A lockable rack drawer is held shut by a cam that hooks 4.2 mm behind a strip in the housing's top. The top is 2 mm steel, 434 mm wide inside, and springy at its open front edge. Anyone who lifts it there can free the cam. We need something beneath it that limits the lift to about 1.5 mm for 100 N at the middle.

Heights are from the housing's lower edge, depths from its front. The top's underside is at 130.3 mm, with inside bend radii of 2 mm at both sides. The tray's rim passes at 120 mm over the full width. The raised cam takes up the space to 16 mm back. It's a dry indoor product, and we need 3,000 of these a year.

Only 10.3 mm is free between the top and the moving rim, so the stiffness has to come from a shallow section running right across. I use a channel of 1.5 mm S235, 30 mm wide with legs 8.5 mm deep, open downward. Its web lies against the top for spot welding. The legs leave 1.8 mm over the tray's rim and are still long enough to fold on the brake.

It starts 27 mm back, 11 mm behind the raised cam and so close to where the top is lifted. Its length of 429 mm fits between the housing's bend radii with 0.5 mm to spare at each end.

The blank is a plain laser-cut rectangle with two bends. I estimate a lift of 1.2 mm per 100 N, to be confirmed by test.

The part in CadQuery (millimetres):

```python
"""Stiffener."""

import cadquery as cq

HEIGHT = 132.3
THICK = 2  # the housing, or sleeve
THIN = 1.5  # the channel
RELIEF = 0.5  # the channel's ends stay this far clear of the housing's bends
SLEEVE_W = 438
STIFFENER_Y, STIFFENER_W, STIFFENER_H = 27, 30, 8.5  # a channel under the top, so that the strip can't be lifted off the cam


def bend_clear(t):
    """From the outside corner of the housing's bend to the channel's end."""
    return 2 * t + RELIEF


top = HEIGHT - THICK
length = SLEEVE_W - 2 * bend_clear(THICK)

inside = (
    cq.Workplane("XY", origin=(0, STIFFENER_Y + THIN, top - STIFFENER_H))
    .box(length, STIFFENER_W - 2 * THIN, STIFFENER_H - THIN, centered=(True, False, False))
    .edges("|X and >Z")
    .fillet(THIN)
)
channel = (
    cq.Workplane("XY", origin=(0, STIFFENER_Y, top - STIFFENER_H))
    .box(length, STIFFENER_W, STIFFENER_H, centered=(True, False, False))
    .edges("|X and >Z")
    .fillet(2 * THIN)
    .cut(inside)
)

result = channel
```
